At each end of its sweep, a camera turntable's head must trip a limit switch through a fixed deck that hides 220 V parts; this lever passes the push on, about 20,000 of them a year and millions of strokes each. It swings on a 5 mm post, 7.45 mm long, under the deck; with that post and the deck's underside as datum, fingers on the head pass 17.2 mm or more further out from the pan axis, at heights of 13.6 to 17 mm, inside teeth that begin 22 mm out. Two 1.5 N switch plungers face each other 10.5 mm out, 6.6 mm apart and 5.7 mm below the deck, and trip after 0.6 mm. The outer screw of each switch goes into a 4.8 mm boss, 2.5 mm high under the deck, 12.5 mm out and 12.3 mm to the side. The deck's 13.4 mm wide notch, from 18.6 mm out to the rim, must be covered from below, with gaps of at most 3 mm, and its stops, up to 11 mm high, catch the lever at 12° against 31 N.

Millions of dry strokes on a plastic post call for acetal, and one injection moulding can combine all four jobs: hub, switch pad, paddle and cover.

The 5 mm pad stands between the plungers with 0.8 mm to each side. It trips a switch after 0.8 + 0.6 = 1.4 mm, which at 10.5 mm is about 8°, leaving 4° before the stop. The paddle is 20.8 mm out, so the head feels only 1.5 × 10.5 / 20.8 = 0.76 N.

The paddle is 4.8 mm wide in the direction of the push and 2 mm thick. The stops hold it up to 11 mm; the finger pushes under 4 mm higher, so 31 N gives about 31 × 3.7 / 4.6 = 25 MPa in its round-ended, tapering section. Its top ends at 15.8 mm.

A fan 1.8 mm thick, of 22.8 mm radius and 48° spread, moves with the lever and covers the notch at mid-swing but for about 1 mm along the rim; at the stop, a gap of about 2.7 mm opens on one side, still under 3 mm. On the other side the fan clears a switch's boss by 0.2 mm. A spread of 50° would narrow the gap to about 2.4 mm, but the fan would strike the boss at about 11.7°, so the boss and not the stop would catch the lever. The hub is 7 mm high to keep the paddle upright, and the pad is cored to avoid a sink.

The part in build123d (millimetres):

```python
"""Reversing lever.

The origin is on the post's axis at the hub's lower end, with z up: the deck's underside is at z = 7.3, and -x points away from the pan axis.
"""

from math import cos, radians, sin, tan
from build123d import *

DOWN = (Align.CENTER, Align.CENTER, Align.MAX)
DRAFT = 0.7  # on ribs, bosses and bores
SLOPE = tan(radians(DRAFT))
LEAD_IN = 0.4
RIB = 1.3
LEVER_POST_D, LEVER_PLAY, LEVER_HUB_D, LEVER_HUB_H, LEVER_T = 5, 0.3, 8.2, 7, 1.8
SHIELD_R, SHIELD_ANGLE = 22.8, 24  # the lever's fan covers the paddle's notch from below and clears the switches' bosses at the stops
PADDLE_ARM, PADDLE_W, PADDLE_T, PADDLE_H = 20.8, 4.8, 2, 16.1
PAD_ARM, PAD_D = 10.5, 5  # presses the limit switches


def turned(point, angle):
    a = radians(angle)
    return (point[0] * cos(a) - point[1] * sin(a), point[0] * sin(a) + point[1] * cos(a))


def rounded(corners):
    """A closed outline through corners (x, y) or (x, y, radius)."""
    with BuildSketch(mode=Mode.PRIVATE) as sketch:
        with BuildLine():
            Polyline([c[:2] for c in corners], close=True)
        make_face()
        for corner in corners:
            if len(corner) == 3:
                fillet(sketch.vertices().sort_by_distance((*corner[:2], 0))[0], corner[2])
    face = sketch.sketch.face()
    return face if face.normal_at().Z > 0 else -face


def boss(places, z, diameter, height, mode=Mode.ADD):
    """Drafted round bosses or cored holes from level z, upward or (negative height) downward."""
    plane = Plane.XY.offset(z)
    with BuildSketch(mode=Mode.PRIVATE) as sketch:
        with Locations(*places):
            Circle(diameter / 2)
    return extrude(plane * sketch.sketch, amount=height, taper=DRAFT, mode=mode)


def pilot_holes(places, z, diameter, depth, drafted=False):
    """Screw or pin holes with a lead-in at level z, going down or (negative depth) up; a drafted one has its size half way."""
    flare = abs(depth) * SLOPE / 2
    with Locations(*[Pos(*p, z) * Rot(180 * (depth < 0), 0, 0) for p in places]):
        if drafted:
            Cone(diameter / 2 - flare, diameter / 2 + flare, abs(depth), align=DOWN, mode=Mode.SUBTRACT)
        else:
            Cylinder(diameter / 2, abs(depth), align=DOWN, mode=Mode.SUBTRACT)
        Cone(diameter / 2, diameter / 2 + LEAD_IN, LEAD_IN, align=DOWN, mode=Mode.SUBTRACT)


def ribs(count, start, inner, outer, z, height, width=RIB):
    """Drafted radial ribs from level z, upward or (negative height) downward."""
    with BuildSketch(mode=Mode.PRIVATE) as sketch:
        with PolarLocations((inner + outer) / 2, count, start):
            Rectangle(outer - inner, width)
    return extrude(Plane.XY.offset(z) * sketch.sketch, amount=height, taper=DRAFT)


arm_z = LEVER_HUB_H - LEVER_T
with BuildPart() as lever:
    with BuildSketch(Plane.XY.offset(arm_z)):
        Circle(SHIELD_R)
        add(rounded([(0, 0), *[turned((2 * SHIELD_R, 0), 180 + side * SHIELD_ANGLE) for side in (1, -1)]]), mode=Mode.INTERSECT)
        Circle(LEVER_HUB_D / 2)
        with Locations((-PAD_ARM / 2, 0)):
            Rectangle(PAD_ARM, LEVER_HUB_D - 1)
    extrude(amount=LEVER_T)
    with BuildSketch(Plane.XY.offset(LEVER_HUB_H)):
        with Locations((-PADDLE_ARM, 0)):
            SlotOverall(PADDLE_W, PADDLE_T, rotation=90)
    extrude(amount=PADDLE_H, taper=DRAFT)
    boss([(0, 0)], arm_z, LEVER_HUB_D - 0.2, -arm_z)
    boss([(-PAD_ARM, 0)], arm_z, PAD_D + 0.1, -arm_z)
    ribs(1, 180, LEVER_POST_D / 2, PAD_ARM, arm_z, -arm_z)
    boss([(-PAD_ARM, 0)], LEVER_HUB_H, PAD_D - 2.6, 1.3 - LEVER_HUB_H, Mode.SUBTRACT)
    pilot_holes([(0, 0)], LEVER_HUB_H, LEVER_POST_D + LEVER_PLAY / 2, LEVER_HUB_H, drafted=True)

result = lever.part
```
